Design the piece that stays on the robot's wrist and receives a finished gripper. Angles count about the common axis. The robot side is ISO 9409-1-125-6-M10: six M10 threads on a 125 mm circle from 30 degrees, an 80 mm centring recess, and a 10 mm dowel hole at 180 degrees. The gripper's flange is 10 mm thick with a 96 mm bore. It has four 9 mm holes on a 65 mm radius at 65, 115, 245 and 295 degrees, and a 6.1 mm dowel hole at 0 degrees on the same radius. Its screws are driven from the gripper's side, and it covers part of the robot screws. With all its magnets at breakaway, the gripper pulls with 2,120 N at 45 degrees to the joint, with 95 N m about the 90 to 270 degree line. Mass counts on the wrist. The yearly need is 100.

Two bolt patterns of nearly the same radius have to share one ring, so they are separated by angle. The ring is turned from 6061-T6, which keeps the wrist light, then drilled, and anodised against oil and handling.

It is 150 mm across, which leaves 3.5 mm outside the counterbores of the M10 screws. Those counterbores are 11 mm deep in 18 mm, so the 10 mm heads lie below the face that the flange covers, with 7 mm of metal under them.

The four M8 threads run through the full thickness. Direct pull and moment add up to about 1.2 kN on the worst screw (2,120 x cos 45° / 4 + 95,000 / (4 x 27.5)), which is light for M8 and leaves room for an uneven pull.

A 3 mm high pilot of 95.94 mm centres the gripper, and a 79.98 mm spigot centres the ring on the robot. One dowel hole in each face fixes the angle. The middle is bored to 68 mm.

CAD program (FreeCAD, mm):

```python
"""Robot adapter. Stands on the face that meets the neck flange. It stays on the robot; for a robot with another flange, only this piece changes"""

import math
import FreeCAD as App
import Part
from FreeCAD import Vector

M8 = (8, 1.25, 6.8)
M10_CLEAR = 11
M10_CBORE = 18
EDGE = 0.5
FLANGE_BORE = 96
FLANGE_SCREW_R, FLANGE_SCREW_ANGLES = 65, (65, 115, 245, 295)  # on both sides of the bent tube that carries the gripper's flange, where a straight driver passes it
ADAPTER_D, ADAPTER_H, ADAPTER_BORE, PILOT_H, PILOT_PLAY = 150, 18, 68, 3, 0.06
ISO_R, ISO_SCREW_ANGLES = 62.5, range(30, 360, 60)  # ISO 9409-1-125-6-M10, the flange of robots that carry 100 kg and more
ISO_SPIGOT_D, ISO_SPIGOT_H, ISO_PLAY, ISO_SEAT_Z = 80, 5, 0.02, 11
FLANGE_DOWEL_AT, FLANGE_DOWEL = (FLANGE_SCREW_R, 0), (6, 12, 7)  # diameter, length, depth pressed in
ISO_DOWEL_AT, ISO_DOWEL = (-ISO_R, 0), (10, 20, 11)
DOWEL_PRESS, DOWEL_REAM_STOCK, DOWEL_REAM_OVER, DOWEL_DRILL_OVER = 0.02, 0.2, 0.5, 2
UP, DOWN = Vector(0, 0, 1), Vector(0, 0, -1)
POINT = math.tan(math.radians(31))  # height of a 118 degree drill's point, by its radius


def sink(d, depth, at, direction):
    """A flat-bottomed hole from a point in a direction."""
    return Part.makeCylinder(d / 2, depth, at, direction)


def drill(d, depth, at, direction):
    """A drilled hole with its point, from a point in a direction."""
    tip = Part.makeCone(d / 2, 0, d / 2 * POINT, at + direction * depth, direction)
    return sink(d, depth, at, direction).fuse(tip)


def rim(part, d, z):
    """The circular edge of that diameter at that height."""
    return [e for e in part.Edges if isinstance(e.Curve, Part.Circle)
            and abs(e.Curve.Radius - d / 2) < 1e-4 and abs(e.Curve.Center.z - z) < 1e-4]


def on_circle(r, angles):
    return [(r * math.cos(math.radians(a)), r * math.sin(math.radians(a))) for a in angles]


adapter = Part.makeCylinder(ADAPTER_D / 2, ADAPTER_H)
adapter = adapter.fuse(Part.makeCylinder((FLANGE_BORE - PILOT_PLAY) / 2, PILOT_H, Vector(0, 0, -PILOT_H))).removeSplitter()
adapter = adapter.fuse(Part.makeCylinder((ISO_SPIGOT_D - ISO_PLAY) / 2, ADAPTER_H + ISO_SPIGOT_H)).removeSplitter()
adapter = adapter.cut(Part.makeCylinder(ADAPTER_BORE / 2, PILOT_H + ADAPTER_H + ISO_SPIGOT_H, Vector(0, 0, -PILOT_H)))
adapter = adapter.makeChamfer(EDGE, rim(adapter, ADAPTER_D, 0) + rim(adapter, ADAPTER_D, ADAPTER_H)
                              + rim(adapter, FLANGE_BORE - PILOT_PLAY, -PILOT_H)
                              + rim(adapter, ISO_SPIGOT_D - ISO_PLAY, ADAPTER_H + ISO_SPIGOT_H))

# from below: screws to the robot, threads for the neck flange
for x, y in on_circle(ISO_R, ISO_SCREW_ANGLES):
    adapter = adapter.cut(sink(M10_CBORE, ISO_SEAT_Z, Vector(x, y, 0), UP))
    adapter = adapter.cut(sink(M10_CLEAR, ADAPTER_H, Vector(x, y, 0), UP))
for x, y in on_circle(FLANGE_SCREW_R, FLANGE_SCREW_ANGLES):
    adapter = adapter.cut(sink(M8[0], ADAPTER_H, Vector(x, y, 0), UP))

# a dowel in each face
for at, direction, (d, _, depth) in ((Vector(*ISO_DOWEL_AT, ADAPTER_H), DOWN, ISO_DOWEL), (Vector(*FLANGE_DOWEL_AT, 0), UP, FLANGE_DOWEL)):
    adapter = adapter.cut(drill(d - DOWEL_REAM_STOCK, depth + DOWEL_DRILL_OVER, at, direction))
    adapter = adapter.cut(sink(d - DOWEL_PRESS, depth + DOWEL_REAM_OVER, at, direction))

result = adapter
Part.show(result)
```
